Please design the bar at the end of a ratchet handle. It ties the two side plates together and carries a plastic hand sleeve that turns on it.

The plates are 2.28 mm thick steel, with inner faces 96.8 mm apart, and each has a 7.2 mm hole on the bar's axis. They must stay at that distance for good. The sleeve is 96 mm long and 17.5 mm across at its middle. Its bore will be made to suit your bar, but it needs at least 2.5 mm of wall after draft.

A hand pulls with up to 500 N, square to the bar and perhaps all at one point. Measured from mid-length, nothing may stand out more than 60 mm. The tool lives outdoors. We need 200,000 a year, one per handle.

Pressed at mid-length, the bar bends with 500 × 96.8 / 4 = 12.1 N m. A 9 mm shank then sees 169 MPa, which soft steel bears, and it leaves the sleeve enough wall.

Soft steel also lets the ends be riveted, which holds the plates without nuts that could shake loose. So the bar is cold-headed from C10C wire and zinc plated. At each end it steps down to a 7 mm tenon that fits the hole with 0.2 mm of play. The shoulders, 96.8 mm apart, set the distance between the plates.

The riveted heads are 9.5 mm across and 3 mm high, with edges rounded 0.8 mm for the hand. They reach 53.7 mm from the middle.

The part in CadQuery (millimetres):

```python
"""Grip rod."""

import cadquery as cq

FRAME_T = 3.04
WHEEL_T = 4.76
ARM_T = 2.28
SIDE_PLAY = 0.3
WALL_X = 26
WHEEL_X = WALL_X + FRAME_T + SIDE_PLAY
ARM_X = WHEEL_X + WHEEL_T + SIDE_PLAY
FLARE = 14
GRIP_ROD = (9, 7, 9.5, 3)
RIVET_R = 0.8
sizes = GRIP_ROD
inside = ARM_X + FLARE

shank, tenon, head, high = sizes
rivet = (
    cq.Workplane("XY", origin=(0, 0, inside + ARM_T))
    .circle(head / 2)
    .extrude(high)
    .faces(">Z")
    .edges()
    .fillet(RIVET_R)
)
rod = (
    cq.Workplane("XY")
    .cylinder(2 * inside, shank / 2)
    .union(cq.Workplane("XY").cylinder(2 * (inside + ARM_T), tenon / 2))
    .union(rivet)
    .union(rivet.mirror("XY"))
)

result = rod
```
